A 270 mm wide bridge in a lab robot is guided and driven on one side. Its other side needs a support that slides along a plain rod; this is the part to design. Take the rod's axis as datum.

- The rod is ground stainless, 9.95 mm in diameter and horizontal. It may lie up to 0.5 mm nearer to or farther from the driven side than drawn.
- The bridge's aluminium end plate has a vertical face 11 mm inboard of the axis. The face is 24 mm wide along the rod and reaches from 18 mm below the axis to well above it.
- The cabinet wall is 13.5 mm outboard of the axis.
- Vertical loads: about 12 N down from the bridge's weight, and up to 32 N upward when the needle meets a hard cap.
- Travel is 250 mm at 150 mm/s, run dry for years, with little vertical play.
- One per machine, 1,200 a year.

The support has to hold the bridge up and down but leave it free sideways; a round bush would fight any error in the rods' spacing. So it is a slot, open toward the wall, that straddles the rod.

The slot is 10.04 mm high on a 9.95 mm rod, which leaves 0.09 mm of vertical play. Its closed end stands 1 mm clear of the rod, twice the error to be allowed for. Both flanks are milled in one clamping, with a cutter of 9 mm or less, so they come out parallel.

Acetal slides dry on ground steel and is easily milled, so no separate liner is needed. The flat flank meets the round rod along a line, 24 mm long: by Hertz, with 2,800 MPa for acetal's modulus, 32 N makes about 16 MPa at the peak, a quarter of the 65 MPa or so at which acetal yields. The 12 N that it carries as it slides make about 10 MPa, and less as the flank wears to the rod's shape, which adds to the play.

The block is 24 mm along the rod, like the plate, 34 mm high and 22 mm deep, which leaves 2.5 mm to the wall. Two M4 threads, 11 mm above and below the axis, take screws through the plate, and about 4 mm of acetal stays between thread and slot.

CAD program (FreeCAD, mm):

```python
"""Fork. Rides the idle Y rod, free to float across it.

The rod's axis runs along y at x = -135, z = 135; z is up, and the cabinet wall lies toward -x."""

import math
import FreeCAD as App
import Part
from FreeCAD import Vector

PITCH = {2.5: 0.45, 3: 0.5, 4: 0.7}
PLATE = 10
Y_AXIS = 135
Y_ROD = 10
Y_ROD_Z = 135
POST_HALF = 11
FORK_Y, FORK_SCREWS = (-60, -36), [(-48, Y_ROD_Z + s * 11) for s in (-1, 1)]
BRIDGE_HALF = 114


def outline(corners, y):
    """A face across y through corners (x, z), or (x, z, radius) where they are rounded."""
    points, runs = [Vector(c[0], y, c[1]) for c in corners], []
    for k, (corner, here) in enumerate(zip(corners, points)):
        back, on = (points[k - 1] - here).normalize(), (points[(k + 1) % len(points)] - here).normalize()
        r, half = (corner[2] if len(corner) > 2 else 0), back.getAngle(on) / 2
        runs.append([here + back * (r / math.tan(half)), here + (back + on).normalize() * (r / math.sin(half) - r),
            here + on * (r / math.tan(half))] if r else [here])
    edges = []
    for run, following in zip(runs, runs[1:] + runs[:1]):
        if len(run) == 3:
            edges.append(Part.Arc(*run).toShape())
        if (following[0] - run[-1]).Length > 1e-6:
            edges.append(Part.LineSegment(run[-1], following[0]).toShape())
    return Part.Face(Part.Wire(edges))


def blind_thread(d, depth, mouth, way):
    """The room of a blind tapped hole: thread, three pitches of drilled hole, and the drill's point."""
    pitch = PITCH[d]
    core, deep = (d - pitch) / 2, depth + 3 * pitch
    return [
        Part.makeCylinder(d / 2, depth, mouth, way),
        Part.makeCylinder(core, deep, mouth, way),
        Part.makeCone(core, 0, core * math.tan(math.radians(20)), mouth + way * deep, way),
    ]


inner, tip, r = -BRIDGE_HALF - PLATE, -Y_AXIS - POST_HALF, Y_ROD / 2 + 0.02
low, high = FORK_SCREWS[0][1] - 6, FORK_SCREWS[1][1] + 6
profile = outline([(inner, low), (inner, high), (tip, high, 3), (tip, Y_ROD_Z + r, 1), (-Y_AXIS + r + 1, Y_ROD_Z + r, 4.5),
    (-Y_AXIS + r + 1, Y_ROD_Z - r, 4.5), (tip, Y_ROD_Z - r, 1), (tip, low, 3)], FORK_Y[0])
fork = profile.extrude(Vector(0, FORK_Y[1] - FORK_Y[0], 0))
for y, z in FORK_SCREWS:
    fork = fork.cut(blind_thread(4, 11, Vector(inner, y, z), Vector(-1, 0, 0)))

result = fork.removeSplitter()
Part.show(result)
```
